- Block at the bottom of a telescopic mast that holds the lift's motor and screw. Datum: mast centreline and the block's lower face; x across, y to the back.
- It stands in an oval tube of 74 × 46 bore, with holes for countersunk M4 screws in its back at x 0, 8 and 22 up.
- A moving stage stops 48 mm up. Its nut's flange hangs to 44 mm round the lead screw, and the flange's screw heads, at (7.5, ±10), to 42.35.
- Gearmotor below: pilot 13.9 × 2, M3 threads at (−0.3, −7.8) and (15.3, 7.8).
- Lead screw at x 7.5: two bearings 13 × 6 × 5, and a 12 mm coupling from 4 to 29 mm up, its set screws facing front at 9 and 21.
- Bearing keeper on top, 1.5 thick: M3 at (−0.3, 7.8) and (15.3, −7.8).
- Also on top, glued: buffers 8 × 9 at (−30, 3) and (22, −13), and a limit switch 4 × 3 at (−24, −7).
- Belt anchor bar, 12 × 2: centre x −14, front face y 9.5, screws 22 and 33 up.
- Cord of 3.2 mm at x 28.2, laid in with plugs on and gripped. Two 1.5 mm switch leads pass beside it at x 22.4.
- Loads: 260 N along the screw, 130 N upward on the bar.
- 400 a year.

Motor, coupling and bearings must share one axis, so one milled block of 6061 holds all three. The form comes from above and below, and the side holes from a jig.

A 14 mm bore from below centres the motor's pilot and houses the coupling. It stops 2 mm under the bearing seat, and that web carries the outer ring: 260 N on a 13/11 mm ledge is 7 MPa. The motor's screws are reached through 6 mm holes from above and clamp a 4 mm floor. Two 4 mm holes in front let a key reach the coupling.

The outline is 0.5 mm smaller than the tube's bore, and two M4 screws draw it to the back wall. At 39 mm high it leaves 9 mm below the moving stage for the buffers, and 3.35 mm below the nut's screws for the keeper, which takes 3.15 with its own screw heads. A recess seats the anchor bar. The cord's slot is open at the side, so plugs needn't pass through a hole.

The model, in build123d:

```python
"""Mast foot."""

from math import asin, copysign, cos, radians, sin, tan
from typing import NamedTuple
from build123d import *

OVAL_W, OVAL_END_R = 78, 20
OVAL_D = 50  # depth of the section
OVAL_END_X = OVAL_W / 2 - OVAL_END_R
OVAL_SIDE_R = (OVAL_END_X**2 + (OVAL_D / 2) ** 2 - OVAL_END_R**2) / (OVAL_D - 2 * OVAL_END_R)
TUBE_WALL = 2
SPIGOT_FIT, SPIGOT_PLAY, LEAD_IN = 0.05, 0.25, 0.6  # play of a spigot at its screws and on average, and the chamfer of spigots and seats
LINK_Z = 44
BEND_R = 95
ELBOW_STRAIGHT = 17
SPIGOT_L = 30
LANES = {"stop": (-13, 3.5), "lift": (-6.5, 4.5), "power": (0, 3.5), "head": (7, 3.2)}  # cables, each with its place and diameter; only the head cord's diameter is used here
ELBOW_TOP = LINK_Z + BEND_R + ELBOW_STRAIGHT
MAST_FOOT_Z, MAST_FOOT_H = ELBOW_TOP + SPIGOT_L, 39
MAST_FOOT_TOP = MAST_FOOT_Z + MAST_FOOT_H
SCREW_X = 7.5
THRUST_OD, THRUST_W, COUPLING_ROOM, LIFT_SCREW_PITCH = 13, 5, 14, 7.8  # two 686 bearings
CLAMP_Y = (2, 9.5)
TIE_W = 12
TIE_X = -14
TIE_Z = 203
COIL_X = 23.3
COIL_R = 4.9
COIL_CORD = LANES["head"][1]
CORD_SLOT = (19.5, 8.6)
PITCH = {2: 0.4, 2.5: 0.45, 3: 0.5, 4: 0.7, 5: 0.8, 6: 1, 8: 1.25}
CLEARANCE = {2.5: 2.9, 3: 3.4, 4: 4.5, 5: 5.5, 6: 6.6}
SUNK_HEAD = 2.24  # head of an ISO 10642 screw, in diameters
POINT = 1 / tan(radians(59))  # height of a drill's point, in radii


class Holes(NamedTuple):
    """Like holes. Each place lies on the surface, with its z pointing out of the piece."""

    places: list
    d: float
    depth: float
    kind: str = "drilled"  # drilled, bored, reamed, tapped or flat (a counterbore)
    blind: bool = False
    sink: float = 0
    pitch: float = 0

    @property
    def drilled_depth(self):
        return self.depth + 2 * self.pitch * self.blind


def clear(places, size, depth, sunk=False):
    return Holes(places, CLEARANCE[size], depth, sink=round(SUNK_HEAD * size, 2) * sunk)


def tapped(places, size, depth, blind=False, pitch=0, sink=0):
    return Holes(places, size, depth, "tapped", blind, sink, pitch or PITCH[size])


def facing(point, normal):
    return Plane(origin=point, z_dir=normal).location


def spots(points, z, way=1):
    return [facing((x, y, z), (0, 0, way)) for x, y in points]


def on_oval(angle, z, inset):
    """A place on the oval whose normal leans by angle from the back (0) toward +x; 90 and 270 are the ends, 180 the front."""
    normal = Vector(sin(radians(angle)), cos(radians(angle)), 0)
    if abs(normal.X) > OVAL_END_X / (OVAL_SIDE_R - OVAL_END_R):
        centre, radius = Vector(copysign(OVAL_END_X, normal.X), 0, z), OVAL_END_R
    else:
        centre, radius = Vector(0, copysign(OVAL_SIDE_R - OVAL_D / 2, -normal.Y), z), OVAL_SIDE_R
    return facing(centre + normal * (radius - inset), normal)


def drill(*sets):
    """Sinks sets of holes in the piece that is being built."""
    downward = dict(align=(Align.CENTER, Align.CENTER, Align.MAX), mode=Mode.SUBTRACT)
    for holes in sets:
        core = holes.d - holes.pitch
        under = lambda depth: Locations(*[place * Pos(0, 0, -depth) for place in holes.places])
        with under(0):
            Cylinder(holes.d / 2, holes.depth, **downward)
            if holes.sink:
                Cone(holes.d / 2, holes.sink / 2, (holes.sink - holes.d) / 2, **downward)
            if holes.blind and holes.pitch:
                Cylinder(core / 2, holes.drilled_depth, **downward)
        if holes.blind and holes.kind != "flat":
            with under(holes.drilled_depth):
                Cone(0, core / 2, core / 2 * POINT, **downward)


class Oval(BaseSketchObject):
    """The four-arc section of the mast's tube, drawn in by inset all round and moved toward the back by shift."""

    def __init__(self, inset=0, shift=0, mode=Mode.ADD):
        lean = asin(OVAL_END_X / (OVAL_SIDE_R - OVAL_END_R))
        x, y = OVAL_END_X + (OVAL_END_R - inset) * sin(lean), (OVAL_END_R - inset) * cos(lean)
        a, b = OVAL_W / 2 - inset, OVAL_D / 2 - inset
        points = [(u, v + shift) for u, v in ((x, y), (0, b), (-x, y), (-a, 0), (-x, -y), (0, -b), (x, -y), (a, 0), (x, y))]
        super().__init__(Face(Wire([Edge.make_three_point_arc(*points[k : k + 3]) for k in (0, 2, 4, 6)])), mode=mode)


def spigot(bore, way=1):
    """The section that enters a raw bore. It lies against the wall that it is screwed to (1 the back, -1 the front), and leaves 0.5 for the extrusion's tolerance."""
    with BuildSketch() as section:
        Oval(bore + SPIGOT_PLAY, way * (SPIGOT_PLAY - SPIGOT_FIT))
    return section.sketch


class Span(BaseSketchObject):
    """A rectangle between two x and two y, with round corners if r is given."""

    def __init__(self, xs, ys, r=0, mode=Mode.ADD):
        face = Face.make_rect(abs(xs[1] - xs[0]), abs(ys[1] - ys[0])).moved(Pos(sum(xs) / 2, sum(ys) / 2))
        super().__init__(face.fillet_2d(r, face.vertices()) if r else face, mode=mode)


def level(z):
    return Plane.XY.offset(z)


def rim(part, axis, end):
    """The outer edges of the flat face that lies furthest along an axis (end -1) or against it (end 0)."""
    return [edge for face in part.faces().filter_by(axis).group_by(axis)[end] for edge in face.outer_wire().edges()]


SPIGOT_SINK = 5.4  # clears the cone of a flush M4 where it comes through the tube
MAST_FOOT_SCREW_Z = (MAST_FOOT_Z + 8, MAST_FOOT_Z + 22)
LIFT_MOTOR_SCREWS = [(SCREW_X + k * LIFT_SCREW_PITCH, k * LIFT_SCREW_PITCH) for k in (-1, 1)]
RETAINER_SCREWS = [(SCREW_X + k * LIFT_SCREW_PITCH, -k * LIFT_SCREW_PITCH) for k in (-1, 1)]
TIE_FOOT_SCREW_Z, COUPLING_SCREW_Z, MOTOR_WEB = (208, 219), (9, 21), 4
TIE_RECESS = ((TIE_X - TIE_W / 2 - 3.5, TIE_X + TIE_W / 2 + 3.5), (CLAMP_Y[1], OVAL_D))
GRIP_FLAT = ((21.5, OVAL_W / 2), (12, OVAL_D / 2))  # the cord grip's hole starts square on this flat
MAST_FOOT_TOP_HOLES = {
    "bearings": Holes(spots([(SCREW_X, 0)], MAST_FOOT_H), THRUST_OD, 2 * THRUST_W, "bored", sink=THRUST_OD + 0.8),
    "journal": Holes(spots([(SCREW_X, 0)], MAST_FOOT_H), 11, MAST_FOOT_H),
    "motor screws": clear(spots(LIFT_MOTOR_SCREWS, MAST_FOOT_H), 3, MAST_FOOT_H),
    "motor screw heads": Holes(spots(LIFT_MOTOR_SCREWS, MAST_FOOT_H), 6, MAST_FOOT_H - MOTOR_WEB, "flat", True),
    "retainer": tapped(spots(RETAINER_SCREWS, MAST_FOOT_H), 3, 7, True),
    "lightening": Holes(spots([(-14, -9)], MAST_FOOT_H), 15, MAST_FOOT_H),
}
MAST_FOOT_UNDER_HOLES = {"coupling": Holes(spots([(SCREW_X, 0)], 0, -1), COUPLING_ROOM, MAST_FOOT_H - 2 * THRUST_W - 2, "flat", True, COUPLING_ROOM + 0.8)}
MAST_FOOT_JIG_HOLES = {
    "outer tube": tapped([on_oval(0, z - MAST_FOOT_Z, TUBE_WALL + SPIGOT_FIT) for z in MAST_FOOT_SCREW_Z], 4, 8, True, sink=SPIGOT_SINK),
    "tie bar": tapped([facing((TIE_X, CLAMP_Y[1], z - MAST_FOOT_Z), (0, 1, 0)) for z in TIE_FOOT_SCREW_Z], 3, 7, True),
    "cord grip": tapped([facing((COIL_X + COIL_R, GRIP_FLAT[1][0], MAST_FOOT_H / 2), (0, 1, 0))], 4, 6),
    "key to the coupling": Holes([facing((SCREW_X, -OVAL_D / 2 + TUBE_WALL, z), (0, -1, 0)) for z in COUPLING_SCREW_Z], 4, OVAL_D / 2 - TUBE_WALL - 5),
}


def cord_slot():
    """Open to the side, so that the cord is laid in with its plugs on; the grip presses it against the front wall."""
    start, width = CORD_SLOT
    with BuildSketch() as slot:
        Span((start, OVAL_W / 2 + width), (-COIL_CORD / 2, width - COIL_CORD / 2), 4.2)
    return slot.sketch


with BuildPart() as foot:
    extrude(spigot(TUBE_WALL), MAST_FOOT_H, dir=(0, 0, 1))
    chamfer(rim(foot, Axis.Z, -1), LEAD_IN)
    with BuildSketch(level(MAST_FOOT_H)):
        Span(*TIE_RECESS, 3.2)
    extrude(amount=TIE_Z - MAST_FOOT_TOP, mode=Mode.SUBTRACT)
    extrude(cord_slot(), MAST_FOOT_H, dir=(0, 0, 1), mode=Mode.SUBTRACT)
    with BuildSketch():
        Span(*GRIP_FLAT, 4.2)
    extrude(amount=MAST_FOOT_H, mode=Mode.SUBTRACT)
    drill(*MAST_FOOT_TOP_HOLES.values(), *MAST_FOOT_UNDER_HOLES.values(), *MAST_FOOT_JIG_HOLES.values())

result = foot.part
```
